This carriage joins four guide blocks to the load on each of a printer's two linear-motor axes. Origin: its middle, on the blocks' tops; x is along the travel.
- Blocks: 34 mm wide, centred at (±48, ±56), M4 threads 5 mm deep at ±13 mm from each centre. Those at y = -56 must be located sideways.
- Linear motor: M4 at x = ±15 and ±45, y = 24. Encoder head: M4 at (±8, -70). Limit flag: M4 at (±8, 70). Motor and encoder cables rise near x = 0 and leave sideways.
- A fixed cover, 146 mm wide, runs through from z = 21 to 29.2 mm.
- The load sits at z = 36 mm, on M5 screws at (±60, ±82) and two 4 mm dowels at (±40, -82).
- 20 kg load, 300 N peak thrust. 80 a year.

The fixed cover passes between motor and load, so the carriage is a shallow U: a 14 mm base with a 12 mm wing on each side, 36 mm high in all. The wings stand 152 mm apart and clear the cover by 3 mm each.

I mill it from 6061-T6 plate, 170 x 176 mm. Aluminium keeps the moving mass near 1.3 kg, and milling puts the block face and the wing tops parallel.

The 24 M4 screws sit in 6 mm deep counterbores. That leaves 8 mm under their heads, so a 12 mm screw enters the blocks by 4 mm, and the heads stay 2 mm below the floor, where cables lie.

Two dowel holes underneath, at y = -75 mm, hold 4 mm pins that touch the outer sides of one pair of blocks. Two more in a wing locate the load. Two 18 mm holes let the cables up, and a 30 mm gap in each wing lets them out.

CAD program (CadQuery, mm):

```python
"""Carriage."""

from math import radians, tan
import cadquery as cq


def pm(size, middle=0):
    """Two places, size to each side of the middle."""
    return middle - size, middle + size


def row(count, pitch, middle=0):
    return tuple(middle + (k - (count - 1) / 2) * pitch for k in range(count))


def grid(xs, ys):
    """Every point with one of the given x and y values."""
    xs, ys = [a if isinstance(a, tuple) else (a,) for a in (xs, ys)]
    return [(x, y) for x in xs for y in ys]


PITCH = {3: 0.5, 4: 0.7, 5: 0.8, 6: 1, 8: 1.25}
CORE = {3: 2.5, 4: 3.3, 5: 4.2, 6: 5, 8: 6.8}
CLEAR = {3: 3.4, 4: 4.5, 5: 5.5, 6: 6.6, 8: 9}
SINK = {3: 6.5, 4: 8, 5: 10, 6: 11, 8: 15}
DRILL_POINT = 140
LEAD_IN = 0.5
DOWEL = (4, 10)
DOWEL_IN = DOWEL[1] / 2
DOWEL_DEPTH = DOWEL_IN + 0.5
STAGE_SEAT = 32
RAIL_Y = 56
BLOCK, BLOCK_X, BLOCK_HOLES = (61.4, 34, 28), pm(48), pm(13)  # HGH15CA block
FORCER_SCREWS = (row(4, 30), 24)
READER_SCREWS = (pm(8), -70)
FLAG_SCREWS = (pm(8), 70)
CARRIAGE, CARRIAGE_Z, CARRIAGE_BASE, CARRIAGE_SEAT = (170, 176), STAGE_SEAT + BLOCK[2], 14, 8
WING, WING_TOP, WING_SCREWS, CARRIAGE_WAYS = 12, 96, (pm(60), pm(82)), (FORCER_SCREWS[1], -52)
CARRIAGE_SCREWS = [
    (x + a, y + b) for x, y in grid(BLOCK_X, pm(RAIL_Y)) for a, b in grid(BLOCK_HOLES, BLOCK_HOLES)
] + grid(*FORCER_SCREWS) + grid(*READER_SCREWS) + grid(*FLAG_SCREWS)
BLOCK_DOWELS, WING_DOWELS = (BLOCK_X, -RAIL_Y - (BLOCK[1] + DOWEL[0]) / 2), (pm(40), WING_SCREWS[1][0])


def turned(profile):
    """A round body from (diameter, z) corners."""
    return (
        cq.Workplane("XZ")
        .polyline([(d / 2, z) for d, z in profile])
        .close()
        .revolve(360, (0, 0), (0, 1))
    )


def tap(m, depth):
    """Blind tapped hole; the core hole goes three pitches further."""
    floor = depth + 3 * PITCH[m]
    tip = floor + CORE[m] / 2 / tan(radians(DRILL_POINT / 2))
    return turned([(0, 0), (m, 0), (m, depth), (CORE[m], depth), (CORE[m], floor), (0, tip)])


def reamed(d, depth):
    """Blind seat with a lead-in chamfer, whose pilot hole goes past the reamer."""
    pilot, floor = d - 0.25, depth + 0.7
    return turned([(0, 0), (d + 2 * LEAD_IN, 0), (d, LEAD_IN), (d, depth), (pilot, depth), (pilot, floor), (0, floor)])


CARRIAGE_POCKETS = [(CARRIAGE[0], CARRIAGE[1] - 2 * WING), (30, CARRIAGE[1])]  # between the wings, and the cable way through them


def make_carriage():
    """Its wings rise past the cover on both sides. The blocks at y = -56 are pressed against two dowels."""
    high = WING_TOP - CARRIAGE_Z
    body = cq.Workplane("XY").rect(*CARRIAGE).extrude(high)
    base = cq.Workplane("XY", origin=(0, 0, CARRIAGE_BASE))
    for x, y in CARRIAGE_POCKETS:
        body = body.cut(base.rect(x, y).extrude(high - CARRIAGE_BASE, combine=False))

    body = (
        body.copyWorkplane(base)
        .pushPoints(CARRIAGE_SCREWS)
        .cboreHole(CLEAR[4], SINK[4], CARRIAGE_BASE - CARRIAGE_SEAT)
        .copyWorkplane(base)
        .pushPoints(grid(0, CARRIAGE_WAYS))
        .hole(18)
    )

    dowel_hole = reamed(DOWEL[0], DOWEL_DEPTH)
    wing_tap = tap(5, 14).rotate((0, 0, 0), (1, 0, 0), 180)
    wing_dowel_hole = dowel_hole.rotate((0, 0, 0), (1, 0, 0), 180)
    for x, y in grid(*WING_SCREWS):
        body = body.cut(wing_tap.translate((x, y, high)))
    for x, y in grid(*WING_DOWELS):
        body = body.cut(wing_dowel_hole.translate((x, y, high)))
    for x, y in grid(*BLOCK_DOWELS):
        body = body.cut(dowel_hole.translate((x, y, 0)))
    return body


result = make_carriage()
```
